Inside a cart's caster beam, this part ties the two side plates together where the beam steps up from its low middle to its high arms. The side plates are 25 mm thick and 260 mm apart. Measured from the beam's pivot and from the floor, the part's inner face stands at 350 mm, where the side plates reach from about 141 to 415 mm high. A caster swivels at 665 mm. Its wheels are 300 mm across and 159 wide as a pair, with their axle 140 mm off the swivel and 150 mm high, and they swing in under the beam. Their 26 kN, 140 mm off the beam's middle, twists it with 3.6 kN m. There is one at each step, so 120 a year.

A plain rectangle across the gap keeps the side plates from shifting against each other. It is plasma cut from S235 in the side plates' own 25 mm thickness, 260 x 150 mm, and welded in.

The twist reaches it as a couple of 3.6 / 0.285 = 13 kN on the two side plates. On 25 x 150 mm that is under 4 MPa in shear, so the thickness follows the stock plate and not the load.

The wheels set its lower edge. At axle height they swing in to 364 mm from the pivot and would strike it. At 250 mm high they reach only 401 mm, which leaves 26 mm to its outer face. The upper edge, at 400 mm, stops 15 mm below the side plates' edge.

The model, in FreeCAD:

```python
"""Beam rib. x runs across the gap, y is the height over the floor; the inner face, 350 from the pivot, lies on z = 0."""

import FreeCAD as App
import Part
from FreeCAD import Vector

PLATE = 25
BEAM_GAP = 260
BEAM_RIB_Z = (250, 400)

result = Part.makeBox(
    BEAM_GAP,
    BEAM_RIB_Z[1] - BEAM_RIB_Z[0],
    PLATE,
    Vector(-BEAM_GAP / 2, BEAM_RIB_Z[0], 0),
)
Part.show(result)
```
